- Protects the front of a sewer camera when the crawler runs into a step or a wall. There is one on the tip of each of the two arms that carry the camera head.
- Datum: the flat tip of the arm and the camera's long axis.
- The flat begins 19.2 mm from the axis. It ends 29 mm from it in the middle and at a radius of 30.8 mm towards its ends, and is about 35 mm long.
- Looking straight ahead, the window's rim stands 6.5 mm in front of the tips; the bumper has to touch first.
- The head swings between the arms, so nothing may reach inward past the flat.
- Impact: an 8 kg crawler at 0.2 m/s, shared by two bumpers.
- Oil, grease, sewage and sharp concrete. It wears, and the owner replaces it.
- 400 a year.

The crawler brings 0.5 x 8 x 0.2² = 0.16 J, which is little, but against metal it would stop in a fraction of a millimetre. Rubber that gives 1.5 mm brings the mean force down to about 110 N. Because of the oil and grease it is nitrile rubber, pressed in a simple two-part mould that parts at the flat sole.

The highest ribs stand 8.2 mm above the arm's tip, 1.7 mm ahead of the window's rim. Ribs with valleys between them give way more easily than a solid pad. The sides lean inward towards the top, which also helps the piece out of the mould.

Two M2 screws hold it, set in the valleys with their heads well below the rubber. Tightened directly they would cut through it, so each hole is 3 mm wide for a steel sleeve 2.2 mm long. The rubber under the head is 2.5 mm thick and is squeezed by just 0.3 mm.

The part in FreeCAD (millimetres):

```python
"""Bumper."""

import FreeCAD as App
import Part
from FreeCAD import Vector
from math import sin, tan

X, Y, Z = Vector(1, 0, 0), Vector(0, 1, 0), Vector(0, 0, 1)


def mirrored(half):
    """A whole outline from its +u half."""
    return [*half, *[(-p[0], *p[1:]) for p in reversed(half)]]


FORK_R = 35.3
THROAT_X = 19.2
TIP_Y = 17.3
BUMPER_PLAN = [(THROAT_X + 0.2, -TIP_Y), (25.6, -TIP_Y), (30.5, 0, 55), (25.6, TIP_Y), (THROAT_X + 0.2, TIP_Y)]
BUMPER_RIBS = mirrored([(0.6, 6.3), (2.2, 8.2, 1), (5.9, 7.9, 1), (7.6, 5.5), (10.6, 5.2), (12.2, 6.8, 1), (TIP_Y, 4.6, 2), (TIP_Y + 0.3, 0)])
BUMPER_SECTION = [(THROAT_X, 0), (30, 0), (25.2, 8.5), (THROAT_X + 0.8, 8.5)]
BUMPER_SCREWS, BUMPER_SEAT, BUMPER_SLEEVE = [(22.8, 9.5), (22.8, -9.5)], 2.5, (2.1, 3, 2.2)


def outline(points, u, v, origin):
    """The face in a closed outline, drawn along u and v from the origin; a third number rounds its corner."""
    corners = [origin + u * p[0] + v * p[1] for p in points]
    ends = []
    for i, corner in enumerate(corners):
        r = points[i][2] if len(points[i]) > 2 else 0
        if r:
            a = (corners[i - 1] - corner).normalize()
            b = (corners[(i + 1) % len(corners)] - corner).normalize()
            half = a.getAngle(b) / 2
            middle = corner + (a + b).normalize() * (r / sin(half) - r)
            ends.append((corner + a * (r / tan(half)), middle, corner + b * (r / tan(half))))
        else:
            ends.append((corner, None, corner))
    edges = []
    for this, following in zip(ends, ends[1:] + ends[:1]):
        if this[1] is not None:
            edges.append(Part.Arc(*this).toShape())
        edges.append(Part.LineSegment(this[2], following[0]).toShape())
    return Part.Face(Part.Wire(edges))


def slab(points, axis, a, b):
    """Extrudes an outline from a to b along x (drawn in y, z), y (in x, z) or z (in x, y)."""
    u, v, way = {"x": (Y, Z, X), "y": (X, Z, Y), "z": (X, Y, Z)}[axis]
    return outline(points, u, v, way * a).extrude(way * (b - a))


bumper = slab(BUMPER_PLAN, "z", 0, 9)
bumper = bumper.common(slab(BUMPER_RIBS, "x", 0, FORK_R))
bumper = bumper.common(slab(BUMPER_SECTION, "y", -20, 20))

# bumper screws
for x, y in BUMPER_SCREWS:
    bumper = bumper.cut(Part.makeCylinder(BUMPER_SLEEVE[1] / 2, 11, Vector(x, y, -1)))
    bumper = bumper.cut(Part.makeCylinder(4 / 2, 9 - BUMPER_SEAT, Vector(x, y, BUMPER_SEAT)))

result = bumper.removeSplitter()
Part.show(result)
```
